- Measuring spring of a dial pressure gauge: its closed end must pull a link 2.8 mm at 6 bar, in proportion to pressure.
- Datum: pointer axis; x right, y up.
- Fixed end: soldered into a pocket 10.1 x 2.3, rounded at both ends, 5.4 deep. The tube ends at (-2.95, -19.27) and leaves at 160° from x.
- Free end: takes a soldered cap with a bore of 10.2 x 2.4 that reaches 2.7 back over it. The cap carries the link's pin 4.2 beyond the tube's end, on its centreline; the pin must lie at (22.2, 2.4) and move upward.
- Room: between the movement, up to 16 mm from the axis, and the case's bore at radius 27.8. At the lower right the movement reaches further out, so keep clear there.
- Steady 4 bar, faults to 7 bar; air or water, -20 to 60 °C.
- 200,000 a year.

The tube is a spring and a pressure vessel at once, and it gets soldered. Hard-drawn phosphor bronze does all three and resists water.

Pocket and cap set the flat oval at 10 x 2.2. The wall is 0.25: thinner would move further but raise the stress, which I estimate at 270 MPa at 7.5 bar, still to be tested.

The tube is rolled to a C of 21 mm radius, 9.5 times its depth, over 230°. That passes round the movement and brings the pin to its place. By estimate the arc opens 5.6° at 6 bar. The pin is 29.6 mm from the arc's centre of gravity, about which it swings, so it moves 29.6 x 5.6 x π/180 = 2.9 mm.

A straight of 4.5 fits the pocket, and one of 3 the cap. The bend is stress relieved, so that zero stays put.

The model, in FreeCAD:

```python
"""Bourdon tube. Its root lies at the origin, heading along x."""

import math

import FreeCAD as App
import Part
from FreeCAD import Vector

TUBE_W = 10
TUBE_T = 2.2
TUBE_WALL = 0.25
TUBE_END = 3
ROOT_L = 4.5
COIL_R = 21
COIL_ARC = 230


def slot(width, thickness):
    """Slot face in the YZ plane, long along z."""
    r = thickness / 2
    h = width / 2 - r
    return Part.Face(Part.Wire([
        Part.LineSegment(Vector(0, r, -h), Vector(0, r, h)).toShape(),
        Part.Arc(Vector(0, r, h), Vector(0, 0, h + r), Vector(0, -r, h)).toShape(),
        Part.LineSegment(Vector(0, -r, h), Vector(0, -r, -h)).toShape(),
        Part.Arc(Vector(0, -r, -h), Vector(0, 0, -h - r), Vector(0, r, -h)).toShape(),
    ]))


outer = slot(TUBE_W, TUBE_T)
inner = slot(TUBE_W - 2 * TUBE_WALL, TUBE_T - 2 * TUBE_WALL)
section = outer.cut(inner).Faces[0]

root = section.extrude(Vector(ROOT_L, 0, 0))

# The coil turns clockwise
coil_center = Vector(ROOT_L, -COIL_R, 0)
coil_axis = Vector(0, 0, -1)
coil_start = section.translated(Vector(ROOT_L, 0, 0))
coil = coil_start.revolve(coil_center, coil_axis, COIL_ARC)

a = math.radians(-COIL_ARC)
coil_end = coil_start.rotated(coil_center, coil_axis, COIL_ARC)
end = coil_end.extrude(Vector(TUBE_END * math.cos(a), TUBE_END * math.sin(a), 0))

tube = root.multiFuse([coil, end])

result = tube
Part.show(result)
```
